Between a pipette's dial and its digits, this sleeve turns with the plunger's shaft, at up to 40 N mm and 50 clicks a turn, but stays put while the shaft slides 21 mm through it. Heights run from the ring it rests on: the frame's 9.6 mm bearings lie at 0 to 1.6 mm and 27.2 to 28.8 mm; two number wheels with 9.55 mm bores turn freely on it from 1.7 to 15.7 mm; and the tenths wheel above them must turn with it, through two keys 8.12 mm apart at 24.1 to 27.1 mm. The shaft has four ribs, 1.8 mm wide and 5.2 mm across, which end at 18.9 mm at their highest, where a 6.4 mm piston head and spring follow inside the sleeve; above the ribs, a round 5.2 mm collar comes down to 27.05 mm; 40,000 sleeves a year, steamed at 121 °C.

Play between shaft and digits is the main concern. The ribbed socket fits at the flanks only, with 0.04 mm a side. At 2.44 mm from the axis that is 0.08 / 2.44 rad = 1.9°, about a quarter of a 7.2° click.

The socket is only 3 mm long and sits near the top, where the shaft's ribs always reach. Below it the bore opens to 6.8 mm and more, which clears the piston head and its spring. Above it a round recess, 5.8 mm across and 1.5 mm deep, lets the shaft's collar in at full press.

Outside, the sleeve is 9.4 mm across from end to end, for both bearings and the loose wheels. Two flats 8.2 mm apart run down from the top and take the tenths wheel's keys with 0.04 mm of press each, so that joint has no play.

It is moulded in PPS-GF40, which is stiff and bears steam. The mould splits lengthwise, so the journals need no draft, and the gate hides in a flat sunk 0.5 mm.

CAD program (build123d, mm):

```python
"""Drive sleeve."""

import math
from build123d import *

DRAFT = 0.55
LEAN = math.tan(math.radians(DRAFT))
PLAY = 0.1
LEAD_IN = 0.4
GATE_POCKET = 0.5  # sinks a gate's vestige below a running face
WALL = 1.6
COUNTER_H = 28.2
WHEEL_PITCH = 7
CARRY_T = 1.2
LOCK_T = 1.1
TENTHS_DRUM_T = 7
CLICK_T = 2.1
ARBOR_D = 9.4
ARBOR_FLATS = 8.2
KEY_LENGTH = 3
TENTHS_H = COUNTER_H + 2 * WHEEL_PITCH
CLICK_H = TENTHS_H + CARRY_T + LOCK_T + TENTHS_DRUM_T
BASE_H = COUNTER_H - PLAY - WALL
BRIDGE_H = CLICK_H + CLICK_T + PLAY
ARBOR_LENGTH = BRIDGE_H - BASE_H + 1.2
SPLINE_D = 5.2
SPLINE_W = 1.8
SPLINE_PLAY = 0.04
SOCKET_LENGTH = 3
CLIP_COLLAR = 1.5
UP = (Align.CENTER, Align.CENTER, Align.MIN)


def block(x0, x1, y0, y1, z0, z1):
    """A box between two corners."""
    return Solid.make_box(abs(x1 - x0), abs(y1 - y0), abs(z1 - z0), Plane((min(x0, x1), min(y0, y1), min(z0, z1))))


def bore(d, z0, z1, x=0, lean=LEAN):
    """A core or stem with draft: d across at z0, wider toward z1."""
    return Solid.make_cone(d / 2, d / 2 + lean * abs(z1 - z0), abs(z1 - z0), Plane((x, 0, z0), z_dir=(0, 0, z1 - z0)))


def spline(z0, z1, play=0):
    """Four ribs that turn the counter and slide in it; the socket fits at the flanks only."""
    with BuildPart() as ribs:
        with BuildSketch(Plane.XY.offset(z0)):
            for turn in (0, 90):
                Rectangle(8, SPLINE_W + 2 * play, rotation=turn)
            Circle(SPLINE_D / 2 + 5 * play, mode=Mode.INTERSECT)
        extrude(amount=z1 - z0)
    return ribs.part


top, key = ARBOR_LENGTH, CLICK_H + CLICK_T - KEY_LENGTH - BASE_H - PLAY
socket = top - CLIP_COLLAR
with BuildPart() as sleeve:
    Cylinder(ARBOR_D / 2, top, align=UP)
    add([block(-5, 5, side * ARBOR_FLATS / 2, side * 5, key, top) for side in (-1, 1)], mode=Mode.SUBTRACT)
    chamfer(sleeve.edges().group_by(Axis.Z)[-1], LEAD_IN)
    add(block(ARBOR_D / 2 - GATE_POCKET, 5, -5, 5, key, socket), mode=Mode.SUBTRACT)
    add([bore(6.8, socket - SOCKET_LENGTH, 0), spline(0, top, SPLINE_PLAY), bore(SPLINE_D + 0.6, socket, top)], mode=Mode.SUBTRACT)

result = sleeve.part
```
